We need one pipe stub that serves three places in a wafer grinder's waste line, 90 a year in all. It carries water with silicon and grit, by gravity, at up to 20 L/min. The ducts and push-fit sockets are for pipe of 50.8 outside.

- Under the stainless grinding pan: the stub starts at the pan's underside and passes a 65 hole in a casting 45 thick. The duct joins below.
- Through a drip tray of 1.9 mild steel sheet with a rim 20 high: the lower end goes 20 into a socket whose mouth lies 0.8 under the tray. The top must stay above the rim, so that a full tray can't run into the drain.
- Through a mild steel rear plate 9.5 thick, with a duct on the inside and the customer's hose outside.

All three are fixed watertight.

The outside diameter is given, so length, wall and material remain. I choose 304 tube, because wet grit would soon strip paint from mild steel, and it welds straight to the stainless pan. The welds to the tray and the rear plate join it to mild steel, and take 309L filler. A wall of 2 leaves a bore of 46.8 and is thick enough to weld without burning through.

One length of 90 does for all three. Under the pan it leaves 45 below the casting for the duct. In the tray, 20 sits in the socket and the top still stands 49 above the rim. At the rear plate there is enough for 24 outside and 56 inside. The part is therefore sawn to length and chamfered alike at both ends: no flange, no bead and no second version to mix up in the store.

Square ends would lack the lead-in that the push-fit socket needs: a sharp edge can cut or roll its seal, and the joint under the tray then leaks. Both ends therefore have an outside chamfer 1 deep and 3 long, and are deburred inside and out. That still leaves 17 of full diameter in the socket, and either end can go down. Under the pan, the edge that meets the sheet is 1 thick, and the weld fills the chamfer round it.

CAD program (OpenSCAD, mm):

```openscad
// Drain pipe.

$fn = 192;

DRAIN_D = 50.8;
PIPE_WALL = 2;
DRAIN_LENGTH = 90;
// Outside chamfer at both ends, a lead-in for push-fit seals; deburr inside and out.
LEAD_IN_DEPTH = 1;
LEAD_IN_LENGTH = 3;

eps = 0.01;

module sleeve(outer, inner, z0, z1) {
    difference() {
        hull() {
            translate([0, 0, z0])
                cylinder(d = outer - 2 * LEAD_IN_DEPTH, h = z1 - z0);
            translate([0, 0, z0 + LEAD_IN_LENGTH])
                cylinder(d = outer, h = z1 - z0 - 2 * LEAD_IN_LENGTH);
        }
        translate([0, 0, z0 - eps])
            cylinder(d = inner, h = z1 - z0 + 2 * eps);
    }
}

sleeve(DRAIN_D, DRAIN_D - 2 * PIPE_WALL, -DRAIN_LENGTH, 0);
```
